- Mounts a fibre-optic sensor on top of a robot's forearm.
- The forearm has a milled flat with two M4 threads, 28 mm apart across the arm. The flat runs from 9 mm behind their line to 53 mm in front of it.
- The sensor is 30 x 30 x 15 mm. Its centre lies 29 mm in front of the M4 line, on the arm's centreline, and it is turned by 45°.
- Two M3 screws hold it, on its diagonal along the arm, 29 mm apart. They reach 4.2 mm below the sensor and must not touch the forearm.
- The sensor and its clamp weigh under 20 g; the arm moves fast, so it must not work loose.
- Dry room, 1,000 a year.

The sensor's screws don't match the forearm's threads, so a flat adapter between them is all that is needed. The load is tiny; the screws set the thickness. They reach 4.2 mm down, so a 5 mm plate gives them their full grip in thread and keeps their tips 0.8 mm off the casting.

I laser cut it from 6061, then drill and tap it in a jig. It is 60 x 50 mm with 2 mm corners. The turned sensor measures about 42 mm across its corners, so the plate supports all of it. Lengthwise it ends 1 mm inside the milled flat at both ends.

The two M4 clearance holes are 4.5 mm and lie behind the sensor, where a key reaches them with the sensor in place. The M3 threads go right through the plate, which saves bottoming taps.

Nothing in the plate itself keeps its screws from shaking loose, and the sensor's plastic case creeps under the M3 heads. So all four, M4 and M3, go in with medium thread lock. For the M3 screws, a drop goes into the plate's threads before the sensor is set down; on the screws it would smear through the sensor's holes, and it can crack plastic.

CAD program (FreeCAD, mm):

```python
"""Sensor plate, drawn where it sits on the forearm: x forward along the arm, y to its left, z up.
The line of the M4 threads is at x = 87, the arm's centreline at y = 0 and the milled flat at z = 44."""

import math
import FreeCAD as App
import Part
from FreeCAD import Vector


def polar(radius, angle, centre=(0, 0)):
    return centre[0] + radius * math.cos(math.radians(angle)), centre[1] + radius * math.sin(math.radians(angle))


def ring(diameter, count, first=0, centre=(0, 0)):
    """The centres of a bolt circle."""
    return [polar(diameter / 2, first + 360 * k / count, centre) for k in range(count)]


FOREARM_HALF_H = 44
SENSOR_AT = (116, 0)
SENSOR_PLATE = (79, 139, -25, 25)
SENSOR_PLATE_T = 5
SENSOR_PLATE_SCREWS, SENSOR_SCREWS = [(87, y) for y in (14, -14)], ring(29, 2, 0, SENSOR_AT)


def holes(shape, rows):
    """Cuts those holes."""
    over = 0.01
    cutters = []
    for d, depth, level, points in rows:
        for x, y in points:
            cutters.append(Part.makeCylinder(d / 2, depth + over, Vector(x, y, level - depth)))
    return shape.cut(cutters)


SENSOR_Z = FOREARM_HALF_H + SENSOR_PLATE_T
# All four screws go in with medium thread lock; for the M3 screws it goes into the plate's threads, before the sensor is set down
SENSOR_PLATE_HOLES = [(4.5, 6, SENSOR_Z, SENSOR_PLATE_SCREWS), (3, 6, SENSOR_Z, SENSOR_SCREWS)]

x0, x1, y0, y1 = SENSOR_PLATE
plate = Part.makeBox(x1 - x0, y1 - y0, SENSOR_PLATE_T, Vector(x0, y0, FOREARM_HALF_H))
plate = plate.makeFillet(2, [e for e in plate.Edges if abs(e.Vertexes[0].Z - e.Vertexes[1].Z) > 1])
plate = holes(plate, SENSOR_PLATE_HOLES)

result = plate
Part.show(result)
```
